Each vacuum interrupter in our tap changer is opened by a lever, and this part links the lever to the interrupter's moving stem. Take the stem's end face as datum. The stem has an M6 thread, 12 mm deep, and a lock nut 5.2 mm high sits on its face. A 4 mm cross pin, 16 mm long, lies 26 mm above the face. It rests in open notches in the lever's two cheeks, which stand 9.6 mm apart.

The lever lifts the pin about 4 mm against an estimated 170 N of spring force. The fitter must be able to set each interrupter's open gap between 3.5 and 4.5 mm. A thin bellows surrounds the stem, so the stem must not turn in service. Everything runs in oil at up to 90 °C. Six go into each changer: 1,800 a year.

This rod has to pull with 170 N, set the gap and keep the stem from turning. Everything but the cross hole is round, so it is turned from C45 bar.

The M6 thread is 18 mm long: 10 mm goes into the stem, and the lock nut takes 5.2 mm of the 8 mm above it. Half a turn moves the pin by 0.5 mm and brings the hole back in line with the notches, fine enough for a 1 mm gap window.

The upper part is 9 mm across. That leaves 0.3 mm on each side between the cheeks and 2.5 mm of steel beside the 4 mm hole. The pin reaches into both cheeks and so stops the rod turning; the tightened nut holds the stem to the rod.

The weakest section is the 4.6 mm thread relief: 170 N / 16.6 mm² = 10 MPa.

The part in FreeCAD (millimetres):

```python
"""Lift rod. Its thread sets the interrupter's stroke; its pin in the lever keeps the bellows from twisting."""

import FreeCAD as App
import Part
from FreeCAD import Vector

STEM_TOP = 126
PIVOT_Z = 152


def turned(points):
    """Revolves a section of (r, z) about the z axis."""
    wire = Part.makePolygon([Vector(r, 0, z) for r, z in points + points[:1]])
    return Part.Face(wire).revolve(Vector(0, 0, 0), Vector(0, 0, 1), 360)


def lift_rod_blank():
    top = PIVOT_Z - STEM_TOP + 7
    return turned([(0, -10), (2.3, -10), (3, -9.3), (3, 8), (2.3, 8), (2.3, 10), (4.5, 10), (4.5, top - 0.5), (4, top), (0, top)])


pin_hole = Part.makeCylinder(4 / 2, 12, Vector(0, -6, PIVOT_Z - STEM_TOP), Vector(0, 1, 0))

result = lift_rod_blank().cut(pin_hole)
Part.show(result)
```
